For road transport the sliding bridge of a gantry stage, 43 kg, has to be screwed to its two side beams so that 1 g along the beams can't move it; one tab on each side does this, stays on the machine in service, and 120 are needed a year. The tab is fixed to the inner face of an aluminium carriage, which lies in one plane with the beam's inner face below it. The beam has M4 threads 12 mm below the carriage's underside, and the end clamps of a measuring tape begin 23 mm below that underside and must not be touched as the carriage runs.

Each tab holds half of 43 kg at 1 g, about 210 N. It must also slide past the beam for years without rubbing.

I mill it from 6061 flat bar, 60 x 34 x 6 mm. Its upper 16 mm lies flat on the carriage. The lower 18 mm is cut back by 1 mm, so it hangs clear of the beam, and it ends 5 mm above the tape's clamps.

A 4.5 mm hole, 12 mm below the carriage, takes the shipping screw. With nothing in the 1 mm gap behind this hole, a tightened M4 pulls the tab toward the beam with some 3000 N, and levered about the carriage's lower edge that puts 3000 x 12/8 = 4500 N on the two M3 screws, 2250 N each. In class 8.8 they yield at about 3200 N, but they are tightened to only some 2200 N, so the tab starts to lift off the carriage. The same 3000 N also drags the carriage sideways on its rail. So the tab has an M5 thread 8 mm to each side of the hole. For transport a flat-ended M5 x 8 set screw in each is turned in until it just touches the beam, before the shipping screw is tightened, and both are taken out with it. They suit the gap as it comes; milling can leave it 0.15 mm out, and then a 1 mm shim is loose or doesn't go in.

Each set screw presses on the beam with 1500 N through a 3.5 mm end, which is 156 N/mm2. Between them the tab bends: 1500 x 8 = 12000 N mm on a section of 13.5 x 5 mm beside the hole makes 213 N/mm2. Tab and beam are 6061-T6, which yields at 240 or more.

Two M3 screws 16 mm apart hold the tab. The load acts 20 mm below them: 210 x 20/16 = 263 N on each as a couple, with 105 N direct, makes 283 N. A tightened M3 holds roughly 330 N by friction, so the tab should not slip. The M3 heads are sunk 3.2 mm.

The part in CadQuery (millimetres):

```python
"""Lock tab, drawn lying flat: y points up from the carriage's underside, z out from the carriage's inner face."""

import cadquery as cq

CLEARANCE = {3: 3.4, 4: 4.5, 5: 5.5, 6: 6.6, 8: 9, 10: 11}
COUNTERBORE = {3: 6.5, 4: 8, 5: 10, 6: 11, 10: 18}
SHOULDER = 2  # depth of the seats that align the rails
RAIL_SEAT = 110
LOCK_HOLES = [(-70, 126), (-160, 126), (-260, 126), (-360, 126), (-252, 106), (-325, 106), (-397, 106), (-300, 88)]

BLOCK_TOP = 30
CARRIAGE_LEVEL = RAIL_SEAT + BLOCK_TOP - SHOULDER  # underside, above the beam's foot
TAB_L = 60
TAB_T = 6
TAB_TOP = 16
TAB_END = -18
TAB_GAP = 1

lock_y = LOCK_HOLES[0][1] - CARRIAGE_LEVEL

tab = (
    cq.Workplane("YZ")
    .polyline([(TAB_END, TAB_GAP), (0, TAB_GAP), (0, 0), (TAB_TOP, 0), (TAB_TOP, TAB_T), (TAB_END, TAB_T)])
    .close()
    .extrude(TAB_L / 2, both=True)
)

# screws
tab = (
    tab.faces(">Z")
    .workplane(origin=(0, 0, TAB_T))
    .pushPoints([(x, TAB_TOP / 2) for x in (-8, 8)])
    .cboreHole(CLEARANCE[3], COUNTERBORE[3], 3.2)
)

# shipping screw
tab = tab.faces(">Z").workplane(origin=(0, 0, TAB_T)).pushPoints([(0, lock_y)]).hole(CLEARANCE[4])

# For transport, set screws in these bear on the beam, so that the shipping screw can't lever the tab off
tab = tab.faces(">Z").workplane(origin=(0, 0, TAB_T)).pushPoints([(x, lock_y) for x in (-8, 8)]).hole(5)

result = tab
```
